A robot's tool end is a cup with a circuit board inside. This part closes the cup's back and gives the last joint's flange something to screw to. Heights count from the flange's seat, toward the joint.

- Flange: 70.9 mm spigot, 4.2 mm high, below a 73 mm lip. Ten M3 screws, on a 62 mm circle every 30° except 0° and 180°, reach 4.5 mm below the seat. A radial M2.5 screw at 0°, 2.3 mm up, stops the flange from turning; its head bears on the outside.
- Cup: 75 mm outside, 54 mm bore. Ten M2.5 threads, 5.5 mm deep, lie on a 62 mm circle at ±15°, ±45°, ±75°, ±105° and ±135°.
- Wires cross the middle within 40 mm.
- Peak 34 N m, twisting or tilting; IP54.
- 1,000 a year.

Two screw patterns share one 62 mm circle, so they alternate. The flange's M3 threads go right through, and countersunk M2.5 screws between them hold the ring to the cup. Their heads must be sunk, because the flange sits on the same face. About 3.8 mm of metal stays between a countersink and the next thread.

The ring is 5.5 mm thick below the seat, 1 mm more than the M3 screws reach. Tilting loads the screws beside the gaps at 0° and 180° most. Toward a gap their arm is 0.031 × cos 30° = 0.0268 m, and the squares of all ten arms add up to 4 × 0.031² = 0.00384 m²; square to that, their arm is 0.0155 m and the squares add up to 6 × 0.031² = 0.00577 m². At 34 N m in the worst direction between the two, one of them pulls 34 × √((0.0268 / 0.00384)² + (0.0155 / 0.00577)²) = 254 N, or 0.25 kN, which aluminium threads of that length carry easily.

I turn it from 6061-T6 tube. A 1.5 mm spigot centres it in the cup's bore, and a rim 4 mm high takes the flange's spigot with 0.1 mm of play. A 2.6 mm notch in that rim holds the locating screw, with a small flat outside for its head. The 46 mm bore clears the wires.

The model, in CadQuery:

```python
"""Tool ring."""

import math
import cadquery as cq

# housing
port_d = 75
# bayonet coupling
spigot_d, recess = 71, 4
stud, stud_r, stations = 3, 31, 12
PLAY = 0.04
EDGE = 0.4
LOCATOR_NOTCH = 2.6
LOCATOR_FLAT = 0.3
studs_at = [360 / stations * k for k in range(stations) if k % (stations // 2)]
TOOL_SEAM = -5.5
TOOL_RING_BORE = 46
TOOL_ROOM_D = 54
TOOL_RING_SCREWS_AT = [side * angle for side in (1, -1) for angle in (15, 45, 75, 105, 135)]
CLEAR = {2.5: 2.9}
HEADS = {"ISO10642": {2.5: (5.6, 1.55, 1.5)}}


def circle_of(r, angles):
    """Places on a circle."""
    return [(r * math.cos(math.radians(angle)), r * math.sin(math.radians(angle))) for angle in angles]


def tool_ring_profile():
    """The half section (r, z) of the ring, with its chamfers."""
    r, step, spigot, bore = port_d / 2, spigot_d / 2, (TOOL_ROOM_D - PLAY) / 2, TOOL_RING_BORE / 2
    bottom = TOOL_SEAM - 1.5
    return [(bore, bottom), (spigot - EDGE, bottom), (spigot, bottom + EDGE), (spigot, TOOL_SEAM),
            (r - 0.3, TOOL_SEAM), (r, TOOL_SEAM + 0.3), (r, recess),
            (step + EDGE, recess), (step, recess - EDGE), (step, 0), (bore + EDGE, 0), (bore, -EDGE)]


# the notch and flat for the locating screw
notch = cq.Workplane("XY").box(4, LOCATOR_NOTCH, recess + 1, centered=(False, True, False)).translate((spigot_d / 2 - 1, 0, 0.3))
flat = cq.Workplane("XY").box(3, 20, recess + 2, centered=(False, True, False)).translate((port_d / 2 - LOCATOR_FLAT, 0, -1))

screw_ring = (
    cq.Workplane("XZ")
    .polyline(tool_ring_profile()).close()
    .revolve(360, (0, 0, 0), (0, 1, 0))
    .cut(notch)
    .cut(flat)
    .copyWorkplane(cq.Workplane("XY"))
    .pushPoints(circle_of(stud_r, studs_at))
    .hole(stud)
    .copyWorkplane(cq.Workplane("XY"))
    .pushPoints(circle_of(stud_r, TOOL_RING_SCREWS_AT))
    .cskHole(CLEAR[2.5], HEADS["ISO10642"][2.5][0], 90)
)

result = screw_ring
```
